Each vacuum spindle of a placement head moves up and down on its own slide. The slide links a guide block, a linear motor's rod and the small motor that turns the nozzle. Heights are from that motor's seat; depths are from the spindle axis.

- Spindles stand side by side at 16 mm pitch.
- Turning motor: 15 × 15 mm, 40 mm high, 54 mm with its air union. M2 threads in its underside at (−5, −5) and (5, 5). Its 4 mm shaft points down.
- A 10 mm nozzle holder turns below, its top 8 mm under the seat.
- Guide block: front face 14 mm behind the axis, two M2 threads 8 mm apart at height 68, only 1.5 mm deep.
- Thrust rod: on the axis, shoulder at height 88, with an M3 stud 5 mm long pointing down.
- 24 N peak thrust, 50 mm stroke. Keep it light.
- 2000 a year.

A C-shaped frame puts the thrust rod and the nozzle on one axis, with the guide behind them. It is milled from 6061-T6 and anodised, and weighs about 24 g.

Width is 15 mm, which leaves 1 mm between neighbours. The upper arm is 6 mm thick for the 5 mm stud. The foot under the motor is 4 mm, half the distance to the turning nozzle holder, with a 7 mm hole for the shaft.

The guide block's shallow threads set the web. An M2 × 6 screw through 4.7 mm reaches 1.3 mm into a thread of 1.5 mm. But its length may vary by 0.24 mm, and the longest would reach 1.54 mm and touch the bottom before it clamps. So screws over 6.1 mm are sorted out and the web is held to ±0.05 mm: the reach is then 1.45 mm at most and 1.01 mm at least. That is little thread, but thrust and moving mass lie nearly in line, so the screws see little.

The web runs 11.7 mm behind the thrust. At its two screw holes 24 N gives 24 × 11.7 / 37.5 mm³ = 7.5 MPa. Radii of 1.6 mm ease the inner corners.

The part in CadQuery (millimetres):

```python
"""Z slide. A C frame: the thrust rod screws into its arm, the guide block holds its web, the R motor stands on its foot.

The R motor turns the nozzle. Heights here are the machine's: that motor's seat lies at z = 923. The spindle axis is x = y = 0, and +y is the front.
"""

import cadquery as cq

CLEARANCE = {2: 2.4, 2.5: 2.9, 3: 3.4, 4: 4.5, 5: 5.5, 6: 6.6, 8: 9, 10: 11}


def beyond(start, size):
    return tuple(sorted((start, start + size)))


def mid(span):
    return (span[0] + span[1]) / 2


LINE_Z = 835
Z_STROKE = 50
BEAM_Y = (-190, -80)
CARRIAGE_Y = beyond(BEAM_Y[1] + 28, 16)
OVERTRAVEL = 4  # below the surface that parts are placed on; the nozzle's sprung tip takes it up
TIP_Z = LINE_Z - OVERTRAVEL + Z_STROKE
MODULE_W = 15
HEAD_Y = beyond(CARRIAGE_Y[1], 16)
HOLDER_Z = beyond(TIP_Z + 12, 22)
SLIDE_Y, SLIDE_Z, SLIDE_WEB, SLIDE_FOOT, SLIDE_ARM = (HEAD_Y[1] + 6, 8), beyond(HOLDER_Z[1] + 4, 92), 4.7, 4, 6
Z_BLOCK_Z = beyond(SLIDE_Z[1] - 10, -20)
Z_BLOCK_SCREWS = [(-4, mid(Z_BLOCK_Z)), (4, mid(Z_BLOCK_Z))]  # M2, (x, z)
R_MOTOR_SCREWS = [(-5, -5), (5, 5)]  # M2, (x, y)

(back, front), (low, high), web = SLIDE_Y, SLIDE_Z, SLIDE_Y[0] + SLIDE_WEB
foot, arm = low + SLIDE_FOOT, high - SLIDE_ARM

frame = (
    cq.Workplane("YZ")
    .polyline([(back, low), (front, low), (front, foot), (web, foot), (web, arm), (front, arm), (front, high), (back, high)])
    .close()
    .extrude(MODULE_W / 2, both=True)
    .edges("|X exc (<Y or >Y)").fillet(1.6)
)

foot_holes = (
    cq.Workplane("XY", origin=(0, 0, low))
    .circle(7 / 2)
    .pushPoints(R_MOTOR_SCREWS).circle(CLEARANCE[2] / 2)
    .extrude(SLIDE_FOOT)
)
arm_hole = cq.Workplane("XY", origin=(0, 0, arm)).circle(3 / 2).extrude(SLIDE_ARM)
web_holes = (
    cq.Workplane("XZ", origin=(0, back, 0))
    .pushPoints(Z_BLOCK_SCREWS).circle(CLEARANCE[2] / 2)
    .extrude(-SLIDE_WEB)
)

result = frame.cut(foot_holes).cut(arm_hole).cut(web_holes)
```
